Two of these stand side by side on a tilting carrier, hold a folding mast between them and join the carrier's two tubes. The datum is the lower tube's axis, with the mast upright.

- Both tubes are 32 mm in diameter. The second lies 38 mm forward and 60 mm up.
- The mast turns on a 12 mm pin, 102 mm up.
- A 10 mm bar in the mast, 49 mm from that pin, is sprung toward it and can be lifted 13 mm by hand. It must lock the mast upright and folded 90 degrees forward.
- The mast must not swing back past upright while the bar is lifted.
- Upright, the latch may add only a fraction of a degree of play.
- Each part passes 250 N m between the tubes, and takes 200 N m from the mast.
- 400 a year, for indoor and damp use.

A flat plate can do all of this, so I laser-cut it from 6 mm S355 and weld it to both tubes. The narrowest section, beside the second tube, is 49 mm wide, and 250 N m gives about 105 MPa there. The latch bar presses with 200 N m / 49 mm = 4.1 kN, or 68 MPa on its notch.

The front edge is an arc of 56 mm radius about the pin. The lifted bar passes over it with 1 mm to spare and drops into a notch at either end. Behind the upper notch the plate stands 8 mm higher than the arc, so the lifted bar runs against it and the mast stops upright.

Welding pulls the plates, so the upper notch is cut 0.8 mm narrow and milled to 10.1 mm afterwards, and the pin holes are reamed in line through both plates. The folded notch stays as cut.

CAD program (FreeCAD, mm):

```python
"""Cheek."""

import math
import FreeCAD as App
import Part
from FreeCAD import Vector

LEAD_IN = 0.5
PIN_D = 12
TUBE_D = 32
CRADLE_TUBE = (-38, 60)
CHEEK = 6
CHEEK_R = 56
CHEEK_BACK = 27
TUBE_NOTCH = 195
FOLD_Z = 102
LATCH_Z = 151
LATCH_D = 10
FOLD_BORE, LATCH_SLOT = PIN_D + 0.03, LATCH_D + 0.1  # with a bore and a slot of the same sizes in the mast, they leave it 0.3 degrees of play
X = Vector(1, 0, 0)


def polar(r, angle, centre=(0, 0)):
    return (centre[0] + r * math.cos(math.radians(angle)), centre[1] + r * math.sin(math.radians(angle)))


def across(wire):
    """Extrudes a side outline (y, z) through the cheek."""
    return Part.Face(wire).extrude(X * CHEEK)


def disc(d, centre=(0, 0)):
    return Part.makeCylinder(d / 2, CHEEK, Vector(0, *centre), X)


def slot(a, b, wide):
    a, b = Vector(0, *a), Vector(0, *b)
    along = (b - a).normalize() * (wide / 2)
    side = X.cross(along)
    return across(Part.Wire([
        Part.Arc(a + side, a - along, a - side).toShape(),
        Part.LineSegment(a - side, b - side).toShape(),
        Part.Arc(b - side, b + along, b + side).toShape(),
        Part.LineSegment(b + side, a + side).toShape(),
    ]))


def round_corner(shape, y, z, r):
    corner = Vector(CHEEK / 2, y, z)
    return shape.makeFillet(r, [e for e in shape.Edges if (e.CenterOfMass - corner).Length < 0.01])


top = FOLD_Z + CHEEK_R + 8
sector = disc(2 * CHEEK_R, (0, FOLD_Z)).common(
    Part.makeBox(CHEEK, CHEEK_R + 10, 140, Vector(0, -CHEEK_R - 10, CRADLE_TUBE[1]))
)

points = [(-22, 0), (22, 0), (CHEEK_BACK, 40), (CHEEK_BACK, top), (0, top), (0, FOLD_Z), (-44, 72)]
plate = across(Part.makePolygon([Vector(0, y, z) for y, z in points + points[:1]]))
plate = round_corner(plate, CHEEK_BACK, 40, 20)
plate = round_corner(plate, CHEEK_BACK, top, 3)

part = plate.multiFuse([sector, disc(44)]).removeSplitter()

for tool in (
    slot(CRADLE_TUBE, polar(40, TUBE_NOTCH, CRADLE_TUBE), TUBE_D + 0.2),
    slot((FOLD_Z - LATCH_Z, FOLD_Z), (-100, FOLD_Z), LATCH_D + 0.3),
    disc(TUBE_D + 0.2),
    slot((0, LATCH_Z), (0, FOLD_Z + CHEEK_R + 14), LATCH_SLOT),
    disc(FOLD_BORE, (0, FOLD_Z)),
    Part.makeCone(FOLD_BORE / 2 + LEAD_IN, FOLD_BORE / 2, LEAD_IN, Vector(CHEEK, 0, FOLD_Z), -X),
):
    part = part.cut(tool)

result = part.removeSplitter()
Part.show(result)
```
